This hollow shaft carries everything that spins inside a robot joint, at up to 3,030 rpm and 1.7 N m. A slowly turning tube of 20 mm runs through it.

Positions from the front end, in mm:

| Neighbour | From-to |
|---|---|
| Gear hub, bore 25.03, bonded, one set screw | 0-16 |
| Lip seal for 25 | 24-28 |
| Bearing 6805 | 29-36 |
| Magnet ring, bore 28.05, bonded | 38-66 |
| Bearing 6805 | 70-77 |
| Clutch parts, bores 25.08 to 25.3 | 77-88.5 |
| Encoder ring, bore 25.04, bonded | 89.7-93.7 |
| Plain bush 22 x 8, pressed inside | 85.7-93.7 |

The clutch's spring pushes its last washer rearward with 450 N, and the shaft must hold that washer at 88.5. The clutch passes at most 2.2 N m. Both bearings need a shoulder on the magnet's side. Grease at the front, dry behind. 150 a year.

Round everywhere and hollow, the shaft is turned from C45 tube, and its bearing seats and seal track are ground.

The bush sets the bore at 22 mm, which leaves 1 mm round the slow tube. The seats measure 25.01 mm, a light press in the bearings. Between them, from 36 to 70 mm, the shaft is 28 mm across: its two ends are the bearing shoulders, and the magnet ring slides over it with 0.05 mm for adhesive.

Only 1.2 mm lies between washer and encoder ring, just enough for a standard circlip. Its groove is 23.9 mm across and 1.3 wide, and leaves a wall of 0.95 mm, the thinnest place. The spring loads it with 450 N / 68 mm² = 7 MPa. In the 1.5 mm wall, 2.2 N m gives about 2 MPa in torsion.

The groove runs from 88.4 to 89.7 mm, so its rear wall is flush with the encoder ring's face and takes the spring's load. If it began at the washer, at 88.5, its rear wall would lie 0.1 mm behind that face, and the circlip would lean on the bonded ring and not on the shaft. The ring is bonded on after the circlip has seated.

Chamfers of 0.5 mm at the ends lead bearings and seal on.

The seal's lip runs at 4 m/s, and untreated C45 is too soft for it: the lip would wear a groove and let grease past. The track from 23 to 28 mm is therefore induction-hardened to at least 45 HRC, then ground with the bearing seats, without feed marks. The 1.5 mm wall hardens right through, which does no harm at 2 MPa, and grinding afterwards trues what the heat warps.

The part in build123d (millimetres):

```python
"""Large rotor shaft. Its axis is z, which points rearward; the front end lies at z = -55."""

import math
from types import SimpleNamespace
from build123d import *

LEAD_IN = 0.5
LARGE = SimpleNamespace(name="Large", d=120, front=-68, back=50, slope=10, trim=5, top=83, neck=77, neck_d=110, socket=96, collar=102,
                        gear_d=110, gear_face=-58, gear_back=-31, gear_pcd=102, out_d=86, out_pcd=77, pilot=68, pitch_d=64, screw=4,
                        flange=5, ledge=14, throat=94, can_d=93, can_pcd=86.5, stator_d=80, stator_end=12, gap_d=50, shaft=25, shaft_bore=22, tube=20, liner=13,
                        groove=23.9, clip_back=3, shim_d=35, screw_row=6.8, link_wall=4, brake_angle=145, notch=(34, -15, 16),
                        bearing="6805", bearing_d=37, seal_d=32, ring_d=40, cap_pcd=104, crown=78, board_d=93, blend=3, band=11.5, rated=130, peak=155, speed=180)
CAN_END = 15
RATCHET_Z = 27
RATCHET = 3
CLUTCH_SPRING = 2.5
SHIM = 1
CIRCLIP = 1.2
GROOVE_W = 1.3
RING_H = 4
CIRCLIP_Z = RATCHET_Z + RATCHET + CLUTCH_SPRING + SHIM
SHAFT_END = CIRCLIP_Z + CIRCLIP + RING_H
CUT = Mode.SUBTRACT


def sin(angle):
    return math.sin(math.radians(angle))


def tan(angle):
    return math.tan(math.radians(angle))


def outline(points, plane=Plane.XY):
    """A sketch through corners (u, v) or (u, v, radius)."""
    corners = []
    for before, here, after in zip([points[-1], *points], points, [*points[1:], points[0]]):
        p = Vector(here[:2])
        a, b = (Vector(before[:2]) - p).normalized(), (Vector(after[:2]) - p).normalized()
        half = a.get_angle(b) / 2
        r = here[2] if len(here) > 2 else 0
        corners.append((p + a * (r / tan(half)), p + (a + b).normalized() * (r / sin(half) - r), p + b * (r / tan(half))) if r else (p,))
    with BuildSketch(plane) as sketch:
        with BuildLine():
            for corner, following in zip(corners, [*corners[1:], corners[0]]):
                if len(corner) > 1:
                    ThreePointArc(*corner)
                if (following[0] - corner[-1]).length > 1e-6:
                    Line(corner[-1], following[0])
        make_face()
    return sketch.sketch


def chamfered(profile):
    """A turned profile (r, z) or (r, z, chamfer) as plain corners."""
    out = []
    for before, here, after in zip([profile[-1], *profile], profile, [*profile[1:], profile[0]]):
        p = Vector(here[:2])
        out += [tuple(p + (Vector(q[:2]) - p).normalized() * here[2])[:2] for q in (before, after)] if len(here) > 2 else [here]
    return out


def spun(profile, at=Location(), mode=Mode.ADD):
    """Revolves an outline (r, z) or (r, z, radius) about the z axis of a frame."""
    revolve(at * outline(profile, Plane.XZ), Axis(at), mode=mode)


def turned(profile, at=Location(), mode=Mode.ADD):
    spun(chamfered(profile), at, mode)


def sleeve(d, bore, z0, z1, edge=0):
    return [(r / 2, z, *([edge] if edge else [])) for r, z in ((bore, z0), (d, z0), (d, z1), (bore, z1))]


def shaft_profile(j, bore, stock=0):
    r, mid, nose = j.shaft / 2 + 0.005 + stock, j.shaft / 2 + 1.5, j.gear_face + 3  # k5 seats
    return [(bore / 2, nose), (r, nose, LEAD_IN + stock), (r, j.gear_back + 12), (mid, j.gear_back + 12), (mid, CAN_END, 0.3), (r, CAN_END),
            (r, SHAFT_END, LEAD_IN + stock), (bore / 2, SHAFT_END)]


j = LARGE

with BuildPart() as part:
    # Seal track, z = -32 to -27: induction-hardened to at least 45 HRC, then ground without feed marks
    turned(shaft_profile(j, j.shaft_bore))
    groove_end = CIRCLIP_Z + CIRCLIP  # the circlip leans on this wall, not on the encoder ring
    turned(sleeve(j.shaft + 1, j.groove, groove_end - GROOVE_W, groove_end), mode=CUT)
    chamfer(part.edges().group_by(Axis.Z)[-1].sort_by(SortBy.RADIUS)[0], 0.3)

result = part.part
```
